Between the folding joint and the motor pod, each quadcopter arm needs a straight, light member. Lengths are measured outward from its inner end.

- Both seats are round and made for 35 mm outside diameter.
- Inner seat: from 0 to 42 mm, bonded. An M3 locating screw enters from below at 14 mm.
- Outer seat: a clamp from 226 to 251 mm, where the tube meets a stop. An M3 set screw enters from below at 230.5 mm.
- The two screws together keep the rotor upright.
- Load: 85 N upward at the rotor's axis, 296 mm out, and up to 3 N m of motor reaction about that upright axis.
- Power and signal wires lie coiled inside and need a free bore of 30 mm.
- Outdoors, with vibration.
- 800 a year.

Length and outside diameter follow from the seats, so material and wall are what is left to choose. I take 6061 tube with a 0.8 mm wall, sawn to 251 mm. It weighs 58 g and leaves a 33.4 mm bore for the wires.

Where the tube leaves the inner seat, the moment is 85 N x 254 mm = 21.6 N m. With a section modulus of 718 mm³ that is 30 MPa. At the inner screw hole the moment is 24 N m, or 33 MPa. Even if the hole triples this, about 100 MPa is well within 6061-T6, and the bonded seat shares the load there.

Both holes are 3.1 mm, so the M3 screws enter with little play. They lie on one line along the underside and are drilled in one jig, because any twist between them would tilt the rotor. The tube is anodised against weather.

CAD program (CadQuery, mm):

```python
"""Outer tube. z runs outward from its inner end, and x points down."""

import cadquery as cq

REACH = 600
TUBE_D, TUBE_WALL = 35, 0.8
JOINT_R = 300
KNUCKLE_WEB = 4
LOCATOR_X = 18
LOCATOR_HOLE = 3.1
POD_END = -70
POD_STOP = -45
POD_EAR_L = 9
POD_EAR_X = POD_END + POD_EAR_L / 2


def tube(diameter, wall, length):
    return (
        cq.Workplane("XY")
        .circle(diameter / 2)
        .circle(diameter / 2 - wall)
        .extrude(length)
    )


OUTER_TUBE = (JOINT_R + KNUCKLE_WEB, REACH + POD_STOP)
TUBE_HOLES = (LOCATOR_X - KNUCKLE_WEB, REACH + POD_EAR_X - OUTER_TUBE[0])

holes = (
    cq.Workplane("YZ", origin=(TUBE_D / 2, 0, 0))
    .pushPoints([(0, z) for z in TUBE_HOLES])
    .circle(LOCATOR_HOLE / 2)
    .extrude(2, both=True)
)

result = tube(TUBE_D, TUBE_WALL, OUTER_TUBE[1] - OUTER_TUBE[0]).cut(holes)
```
